A filter holder with a polished 12 mm steel stem has to stand, airtight, in a steel cup on our filtration unit. The same holder must also fit laboratory flasks made for No. 8 stoppers, which measure 41 to 33 mm over 25 mm. Please design the piece between stem and cup.

The cup's mouth is 36.1 mm wide and narrows to 31.0 mm over a depth of 16 mm. Vacuum below reaches 85 kPa. The stem enters from the wide end, passes right through, and must stay gripped when the holder is pulled out by hand.

Filtrate touches the piece. It is autoclaved at 121 °C with the holder. Seating it should take less than 50 N.

The taper is settled by the flasks: 33 mm at the small end, 41 mm at the large end, 25 mm long. Material, bore and edges are mine to choose.

Silicone stands repeated steam at 121 °C and is soft enough to wedge by hand. It is compression moulded. The mould parts near the widest edge, so no flash crosses the sealing taper.

The bore is 11 mm for a 12 mm stem. That stretches the rubber by 9% and keeps the stem gripped when the holder is pulled. A 0.8 mm radius at the bore's top leads the stem in. Both outer edges have the same radius.

In the cup, the stopper is 0.4 mm larger than the seat when its small end is 11 mm deep. The remaining 14 mm stands clear as a grip. The seating force is estimated at 15 to 40 N and still has to be tested.

The model, in CadQuery:

```python
"""Stopper."""

import cadquery as cq

STOPPER_TOP = 41
STOPPER_END = 33
STOPPER_H = 25
STOPPER_BORE = 11

result = (
    cq.Workplane("XZ")
    .polyline([
        (STOPPER_BORE / 2, 0),
        (STOPPER_END / 2, 0),
        (STOPPER_TOP / 2, STOPPER_H),
        (STOPPER_BORE / 2, STOPPER_H),
    ])
    .close()
    .revolve(360, (0, 0, 0), (0, 1, 0))
    .faces(">Z").edges().fillet(0.8)
    .faces("<Z").edges(cq.selectors.RadiusNthSelector(-1)).fillet(0.8)
)
```
